We need the side member of the fork that carries a track's front idler. Two stand on each fork, 240 a year in all.

Datum is the idler's axis, x to the rear. The idler's axle is 93.5 mm long, with 20 mm end faces and an M12 thread in each. The members' inner faces stand 94 mm apart, and the bolts must be able to draw them in. At x = 85 they meet the front face of a steel cross plate 114 mm wide and 44 mm high, centred on the axis.

The worst load on the idler is 9.0 kN to the rear and 4.5 kN down at once, shared by both members: the track's upper run pulls almost level, but its lower run slopes steeply down to the front roller. With the fork fully back, a flat beam top lies 25 mm below the axis from x = 15 rearward. The track's inner face runs round the axis at a radius of 70 mm. Expect mud and stones.

Each bar takes 4.5 kN as a push along its length and 2.25 kN downward at the bolt. A flat plate on edge is enough for both: S235, 10 mm thick, laser-cut and welded to the cross plate.

It is 36 mm high. That leaves 4 mm of cross plate above and below for the weld, and 7 mm over the beam. At the bolt hole 22.5 x 10 mm remains, so the stress is 4,500 / 225 = 20 MPa. It is highest at the cross plate, where the downward pull bends the bar: 2,250 x 85 / 2,160 = 88.5 MPa, and 4,500 / 360 = 12.5 MPa from the push, make 101 MPa from the track's pull. S235 yields at 235.

The hole is 13.5 mm for the M12 bolt, and the bar runs 25 mm past it, with 4 mm radii on the front corners. The other end is cut square at 85 mm to butt on the cross plate.

The bolts must close 0.25 mm a side. A bar 85 mm long and 10 mm thick bends that far under about 0.8 kN, which an M12 bolt gives easily. This adds 770 x 85 / 600 = 109 MPa at the cross plate, so the worst corner there sees 210 MPa, and more once the bolt pulls the bar flat on the axle. That corner may yield slightly at the first tightening. It does no harm, because the bend stays at 0.25 mm and doesn't grow with the track's pull. The axle's seat and the bolt head's seat on the outer face are masked from the powder coat so that the joint doesn't settle.

The part in build123d (millimetres):

```python
"""Fork bar."""

import math
from build123d import *

CLEAR = {6: 6.6, 8: 9, 10: 11, 12: 13.5, 16: 17.5}  # clearance holes, ISO 273 medium
AXLE_TAP = 12
FORK_H = 36
FORK_T = 10
FORK_L = 85


def rounded(points, closed=True):
    """Lines through the points (Vector, radius), with an arc at each corner that has a radius."""
    corners = []
    for k, (p, r) in enumerate(points):
        if not r:
            corners.append((p, None, p))
            continue
        a, b = (points[k - 1][0] - p).normalized(), (points[(k + 1) % len(points)][0] - p).normalized()
        half = math.radians(a.get_angle(b)) / 2
        corners.append((p + a * (r / math.tan(half)), p + (a + b).normalized() * (r / math.sin(half) - r), p + b * (r / math.tan(half))))
    edges = []
    for k, (start, middle, end) in enumerate(corners):
        if middle is not None:
            edges.append(Edge.make_three_point_arc(start, middle, end))
        following = corners[(k + 1) % len(corners)][0]
        if (closed or k < len(corners) - 1) and (following - end).length > 1e-6:
            edges.append(Edge.make_line(end, following))
    return Wire(edges)


def upward(face):
    return face if face.normal_at().Z > 0 else -face


def outline(*points):
    """A face through corners (x, y) or (x, y, radius)."""
    return upward(Face(rounded([(Vector(p[0], p[1]), p[2] if len(p) > 2 else 0) for p in points])))


def holes(d, *points):
    with Locations(*[(p[0], p[1]) for p in points]):
        Circle(d / 2, mode=Mode.SUBTRACT)


with BuildPart() as bar:
    with BuildSketch(Plane.XZ):
        add(outline((-25, -FORK_H / 2, 4), (FORK_L, -FORK_H / 2), (FORK_L, FORK_H / 2), (-25, FORK_H / 2, 4)))
        holes(CLEAR[AXLE_TAP], (0, 0))
    extrude(amount=FORK_T / 2, both=True)

result = bar.part
```
